- Two of these pieces join two 18 mm aluminium tubes in a drone's landing gear: one tube runs through, the other ends on it at a right angle.
- Datum: where the two axes cross. The second tube's end is 9.2 to 9.5 mm from it.
- Neighbours on the through tube may begin 19 mm from the datum on either side, and on the second tube 46 mm from it.
- At a 3 g landing a leg brings 184 N.
- The tubes are plain and undrilled where they join, and a bent one must be replaceable with hand tools.
- Mud, stones, farm chemicals, daily washing.
- 32,000 a year, for eight joints on each of 2,000 aircraft.

At 32,000 a year one moulding tool pays quickly, provided that every joint uses the same piece. So the half is made to fit its own copy. The screw holes on one side are 2.3 mm pilots and on the other 3.4 mm clearance; turned over, each clearance hole meets a pilot. Two tapping screws go in from each face.

The material is PA6-GF30. Walls round the tubes are about 3 mm. The through saddle is 36 mm long, which keeps it inside the 19 mm limits, and the branch reaches 44 mm, so it holds about 35 mm of the second tube. Each half stops 0.4 mm short of the middle, so the screws squeeze the tubes and not the faces.

The branch tube ends 0.2 to 0.5 mm from the through tube, so a hard landing pushes tube onto tube. All holes lie in the draw, and a plain two-plate tool makes it.

CAD program (CadQuery, mm):

```python
"""Tee half."""

import cadquery as cq

WALL = 3
DRAFT = 1
CLEAR = {3: 3.4, 4: 4.5, 5: 5.5, 6: 6.6}
PILOT = 2.3
GEAR_D = 18
TEE_RUN, TEE_BRANCH, TEE_GAP, TEE_BOSS_H, TEE_SCREW_X, TEE_SCREW_Y = 36, 44, 0.8, 8, 13.5, (14.5, 38)


def make_tee_half():
    """Two of these, face to face, clamp a tube that runs through and one that ends on it."""
    run = cq.Workplane("YZ", origin=(-TEE_RUN / 2, 0, 0))
    branch = cq.Workplane("XZ")
    pad = (
        cq.Workplane("XY")
        .center(0, TEE_SCREW_Y[1] / 2)
        .rect(2 * (TEE_SCREW_X + 2), TEE_SCREW_Y[1])
        .extrude(WALL, taper=DRAFT)
    )
    bosses = (
        cq.Workplane("XY")
        .pushPoints([(x, y) for x in (-TEE_SCREW_X, TEE_SCREW_X) for y in TEE_SCREW_Y])
        .circle(7.5 / 2)
        .extrude(TEE_BOSS_H, taper=DRAFT)
    )
    upper = cq.Workplane("XY", origin=(0, 0, TEE_GAP / 2)).box(
        3 * TEE_RUN, 3 * TEE_BRANCH, 2 * GEAR_D, centered=(True, True, False)
    )
    half = (
        run.circle(GEAR_D / 2 + WALL + 0.2).extrude(TEE_RUN)
        .union(branch.circle(GEAR_D / 2 + WALL).extrude(-TEE_BRANCH))
        .union(pad)
        .union(bosses)
        .intersect(upper)
        .cut(cq.Workplane("YZ", origin=(-TEE_RUN / 2, 0, 0)).circle(GEAR_D / 2).extrude(TEE_RUN))
        .cut(cq.Workplane("XZ", origin=(0, GEAR_D / 2 - 2, 0)).circle(GEAR_D / 2).extrude(-TEE_BRANCH))
    )
    for x, d in ((-TEE_SCREW_X, PILOT), (TEE_SCREW_X, CLEAR[3])):
        half = half.cut(
            cq.Workplane("XY").pushPoints([(x, y) for y in TEE_SCREW_Y]).circle(d / 2).extrude(TEE_BOSS_H)
        )
    return half


result = make_tee_half()
```
